- Closes the long gap between a carriage leg and the foot of its rail against chips and coolant.
- Datum: x from rail centre, y from carriage middle, z from 7 mm above the rail's foot.
- Rail: the surface to wipe slopes at 45° from x 14, z 0.2 to x 9.5, z 4.7.
- Carrier: steel strip from z 3.4 to 4.1, with 4 mm wide tongues centred on x 15.5 out to y ±44.2.
- Screw heads under the strip at x 18.6, y ±22, 4.7 mm across.
- End caps from y ±35.2 to ±45.2: recess wall at x 18.5, top at z 4.3 at the inner face, drafted 0.6° to x 18.6 and z 4.4 at the outer face. End seals begin at y ±45.2. No leak path may remain at either.
- Sliding at 2 m/s, low drag, oil, up to 70 °C.
- Yearly need: 100,000.

HNBR stands the oil and the 70 °C, and it is moulded directly onto the steel strip, so no clamp is needed. But the main band lies on the strip's flat underside, with no hole or edge to grip, and HNBR does not hold to bare steel: the strip must be coated with a rubber-to-metal bonding agent before it goes into the mould.

The lip reaches 2.1 mm inward from its root and thins from about 0.9 to 0.6 mm, so it bends easily. Its edge overlaps the rail's slope by 0.28 mm. The rubber's main band stops at x 16 and clears the screw heads by 0.25 mm.

The ends are the likely leaks. Pads 12 mm long cover the tongues' outer edges there and overlap the recess walls by 0.3 mm at the caps' inner faces, which the draft brings down to 0.2 mm near the end seals. The whole seal runs to y ±45.4, so it is squeezed by 0.2 mm against each end seal.

CAD program (build123d, mm):

```python
"""Bottom seal."""

from math import cos, radians, sin, tan
from build123d import *

RIDGE_Z = 14.5
LENGTH = 70.4
REBATE_X = 22
REBATE_Z = 4.1
INNER_R = 0.5
BALL_D = 4.763
ROW_X, ROW_RISE = 13.2, 4.2
CAP_T = 10
STRIP_T, STRIP_L, BEND_R, LEAN, PUNCH_R = 0.7, 70, 0.8, 15, 0.5
LOWER_Z = REBATE_Z - STRIP_T
TONGUE_X = 15.5
TONGUE_W = 4
LOWER_L = 88.4
RECESS_X = 18.5
STRIP_SCREW_CLEAR = 2.7
STRIP_SCREW_X = 18.6
STRIP_SCREW_Y = 22
UPPER_SCREWS = [(0, end * STRIP_SCREW_Y) for end in (1, -1)]
LOWER_SCREWS = [(side * STRIP_SCREW_X, y) for side in (1, -1) for _, y in UPPER_SCREWS]
WIPER = [(12.3, 1.5), (16, 1.8), (16, REBATE_Z), (14.4, REBATE_Z), (14.4, 2.6), (12.3, 2.1)]
PAD_W, PAD_L, PAD_T, PAD_SQUEEZE, END_SQUEEZE = 4, 12, 1.7, 0.3, 0.2
KEEP_R = BALL_D / 2 + 0.25  # to a retainer's edge, which leaves an opening 0.35 under the ball's size
KEEP_X = ROW_X - KEEP_R * cos(radians(LEAN))
KEEP_RISE = ROW_RISE + KEEP_R * sin(radians(LEAN))
LOWER_BEND_X = KEEP_X + (RIDGE_Z - KEEP_RISE - REBATE_Z) * tan(radians(LEAN))
ON_BASE = (Align.CENTER, Align.CENTER, Align.MIN)


def strip(line, screws, tongues=False):
    """A bent strip along y, on the right of the line."""
    with BuildPart() as bent:
        with BuildSketch(Plane.XZ):
            with BuildLine():
                FilletPolyline(*line, radius=BEND_R)
                offset(amount=STRIP_T, side=Side.RIGHT)
            make_face()
        extrude(amount=STRIP_L / 2, both=True)
        if tongues:  # they carry the bottom seal on under the caps
            with Locations((TONGUE_X, 0, LOWER_Z)):
                Box(TONGUE_W, LOWER_L, STRIP_T, align=ON_BASE)
        fillet([edge for edge in bent.edges() if abs(edge.length - STRIP_T) < 0.001], PUNCH_R)
        with Locations(*screws):
            Hole(STRIP_SCREW_CLEAR / 2)
    return bent.part


def make_lower_retainer():  # screwed flat into the body's rebate, whose wall sets its place
    top = [(KEEP_X, RIDGE_Z - KEEP_RISE), (LOWER_BEND_X, REBATE_Z), (REBATE_X, REBATE_Z)]
    return strip(top, LOWER_SCREWS[:2], tongues=True)


end = LENGTH / 2 + CAP_T + END_SQUEEZE
with BuildPart() as seal:
    with BuildSketch(Plane.XZ):
        Polygon(*WIPER, align=None)
    extrude(amount=end, both=True)
    with BuildSketch(Plane.XY.offset(REBATE_Z)):  # pads that press on the walls of the caps' recesses
        with Locations((RECESS_X + PAD_SQUEEZE - PAD_W / 2, 0)), GridLocations(0, 2 * end - PAD_L, 1, 2):
            RectangleRounded(PAD_W, PAD_L, INNER_R)
    extrude(amount=-PAD_T)
    add(make_lower_retainer(), mode=Mode.SUBTRACT)

result = seal.part
```
